- Cools a spindle motor: about 7 l/s at 11,150 rpm, top speed 12,000 rpm.
- Datum: the shaft shoulder it sits against; z rearwards, in mm.
- Shaft: 9 across with two flats 8 apart, 7.8 long, then an M4 thread in its end. A 12 mm washer goes under the screw.
- Air comes in from behind through slots within 17 of the axis, and must leave outwards, then turn forward into channels round the motor.
- In front: a fixed wall at z -1, with screw heads more than 27 from the axis.
- Around: a fixed cover, at least 54 x 63 inside. Its back lies at z 22.5 on the axis and 19.4 at a radius of 24.5.
- Dusty workshop air at 35 °C.
- One per spindle, 2,000 a year.

Air enters near the axis and leaves at the rim, which calls for a radial fan. A 51 mm disc, 2 mm thick, carries nine straight blades from 12 to 24.5 mm radius. They stand to 18 mm and clear the cover's back by 1.4 mm. Their tips reach 29 m/s at 11,150 rpm.

It is moulded in PA6-GF30, at 2,000 a year cheaper than machining nine blades. All features draw along the axis, and disc, hub and blades have 1 degree of draft, so the blades thin from 1.8 mm at the disc to about 1.2 mm. At 12,000 rpm the rim's own mass stresses it by only about 1,360 × 32² = 1.4 MPa, but the blades also bend the disc. Each weighs 0.4 g and pulls outwards with 12 N, 8.5 mm from the disc's mid-plane. If the disc took all of this at the 14 mm hub, it would see 6 × 9 × 12 × 8.5 / (π × 14 × 2²) = 31 MPa, about a third of the 100 MPa or so that this plastic bears when moist.

The bore copies the shaft's flats with 0.05 mm of play, so the flats drive the fan and the screw only holds it on. The hub is 8 mm long on a 7.8 mm seat, so the washer clamps the plastic and not the shaft's end.

The model, in CadQuery:

```python
"""Fan."""

import cadquery as cq

FAN_SEAT = 9
FAN_AF = 8
FAN_D = 51
FAN_L = 18
FAN_HUB = 14
FAN_HUB_L = 8
FAN_WALL = 2
FAN_PLAY = 0.05
BLADES, BLADE_IN, BLADE_OUT, BLADE_T = 9, 12, 24.5, 1.8
DRAFT = 1

disc = cq.Workplane("XY").circle(FAN_D / 2).extrude(FAN_WALL, taper=DRAFT)
hub = cq.Workplane("XY").circle(FAN_HUB / 2).extrude(FAN_HUB_L, taper=DRAFT)
blades = (
    cq.Workplane("XY")
    .workplane(offset=FAN_WALL)
    .polarArray((BLADE_IN + BLADE_OUT) / 2, 0, 360, BLADES)
    .rect(BLADE_OUT - BLADE_IN, BLADE_T)
    .extrude(FAN_L - FAN_WALL, taper=DRAFT)
)
fan = disc.union(hub).union(blades)

# Roots of the hub and the blades
floor = fan.faces("|Z").faces("<Z[-2]").val()
roots = [e for w in floor.innerWires() for e in w.Edges()]
fan = fan.newObject(roots).fillet(0.5)

seat = (
    cq.Workplane("XY")
    .circle((FAN_SEAT + FAN_PLAY) / 2)
    .extrude(FAN_HUB_L)
    .intersect(cq.Workplane("XY").rect(FAN_HUB, FAN_AF + FAN_PLAY).extrude(FAN_HUB_L))
)

result = fan.cut(seat)
```
